The camera plinth of a patrol robot has an arm on each side, which gives its ultrasonic sensors a wide stance. This part encloses the left arm between the plinth's front and back.

Datum: the camera's vertical axis, on the plinth's foot; x forward, y left, z up.
- Side wall of the plinth: 2.28 mm 5052 sheet, outer face at y 73, with a window for leads.
- Rear frame: its front face is at x -71.4. Its arm reaches y 152 between z 54 and 108, with the upper outer corner cut by 10 mm.
- Front sheet: its inner face is at x 82.7 as far as y 81, then sweeps back by 10 degrees.
- All three are welded aluminium, and the seams show.
- One sensor, 24 mm across and 22 deep, stands in the front sheet at y 117, z 81, and needs free space behind it.
- Rain from above and spray from below; no load but its own weight.
- 200 a year.

Bottom, end and top of the arm can be one folded channel, so the only seams are those to the neighbours. I take 2.28 mm 5052, the side wall's own gauge and alloy. The channel's edges stand on the wall's face and melt before it, so the TIG torch is held more toward the wall. The stiffness is ample for a part without load.

Three bends follow the frame: one of 90 degrees at the lower outer edge and two of 45 at the cut corner. Their outside radius is 4.56 mm. On the 14 mm slant that leaves about 10 mm flat between the two bends.

The channel starts at the side wall's face, y 73, and runs forward from the frame. Its front edge is cut to the front sheet's line, square across to y 81 and then swept back by 10 degrees, with 0.1 mm of gap for the weld. The laser cuts that line in the flat.

Inside, about 49 mm of height stays clear, twice the sensor's width. The part is tumbled, then powder coated with the finished plinth.

CAD program (FreeCAD, mm):

```python
"""Left wing."""

from math import atan2, degrees, radians, tan

import FreeCAD as App
import Part
from FreeCAD import Vector

SKIN = 2.28
DOUBLER_T = 6.35


def mirrored(half):
    """An outline from its half on one side of the first axis."""
    return [*half, *[(u, -v) for u, v in reversed(half)]]


PLINTH_BACK = -80
PLINTH_FRONT = 85
PLINTH_Y = 73
WING_Y, WING_Z, WING_H, WING_CHAMFER, WING_KINK, WING_SWEEP = 152, 81, 54, 10, 81, 10
PLINTH_FRAME = PLINTH_BACK + SKIN + DOUBLER_T


def left_normals(points):
    """The unit normals to the left of a polyline's segments."""
    ways = [(Vector(*b) - Vector(*a)).normalize() for a, b in zip(points, points[1:])]
    return [Vector(-way.y, way.x, 0) for way in ways]


def shifted(points, by):
    """A polyline moved to its left."""
    lefts = left_normals(points)
    pairs = zip([lefts[0], *lefts], [*lefts, lefts[-1]])
    return [Vector(*point) + (a + b) * (by / (1 + a.dot(b))) for point, (a, b) in zip(points, pairs)]


def wing_outline():
    """The wing's part of the cross, seen along x."""
    low, high = WING_Z - WING_H / 2, WING_Z + WING_H / 2
    return [(PLINTH_Y, low), (WING_Y, low), (WING_Y, high - WING_CHAMFER), (WING_Y - WING_CHAMFER, high), (PLINTH_Y, high)]


WING_TIP = PLINTH_FRONT - (WING_Y - WING_KINK) * tan(radians(WING_SWEEP))
FRONT_LINE = mirrored([(WING_TIP, -WING_Y), (PLINTH_FRONT, -WING_KINK)])


def formed(line, start, end, kink, tip):
    """A thin sheet left of the line, trimmed square to a front edge through kink and tip."""
    radius = 2 * SKIN
    slope = (tip.x - kink.x) / (tip.y - kink.y)
    lefts = left_normals(line)
    centres = shifted(line, radius)

    def at(x, point):
        return Vector(x, point.x, point.y)

    def front(y):
        return kink.x + max(y - kink.y, 0) * slope

    pieces = []
    last = len(lefts) - 1
    for i, left in enumerate(lefts):
        a = Vector(*line[0]) if i == 0 else centres[i] - left * radius
        b = Vector(*line[-1]) if i == last else centres[i + 1] - left * radius
        inward = at(0, left) * SKIN

        # flat
        points = [at(start, a), at(front(a.x), a)]
        if min(a.x, b.x) < kink.y < max(a.x, b.x):
            points.append(Vector(kink.x, kink.y, a.y))
        points += [at(front(b.x), b), at(start, b), at(start, a)]
        pieces.append(Part.Face(Part.makePolygon(points)).extrude(inward))
        if i == last:
            break

        # bend, its front end square to the sheet
        centre = centres[i + 1]
        turn = degrees(left.getAngle(lefts[i + 1]))
        p, q = at(start, b), at(end, b)
        section = Part.Face(Part.makePolygon([p, q, q + inward, p + inward, p]))
        bend = section.revolve(at(0, centre), Vector(1, 0, 0), turn)

        first = atan2(-left.y, -left.x) - radians(5)
        final = first + radians(turn + 10)
        middle = at(front(centre.x), centre)
        arcs = []
        for r in (SKIN / 2, 3 * SKIN):
            ellipse = Part.Ellipse(middle + Vector(slope * radius, r, 0), middle + Vector(0, 0, r), middle)
            arcs.append(ellipse.toShape(first, final))
        trim = Part.makeRuledSurface(arcs[0], arcs[1]).extrude(Vector(50, 0, 0))
        pieces.append(bend.cut(trim))

    return pieces[0].multiFuse(pieces[1:]).removeSplitter()


inside = shifted(FRONT_LINE, SKIN + 0.1)
channel = formed(wing_outline(), PLINTH_FRAME, PLINTH_FRONT, inside[2], Vector(inside[3].x - 0.2, WING_Y + 1, 0))

result = channel
Part.show(result)
```
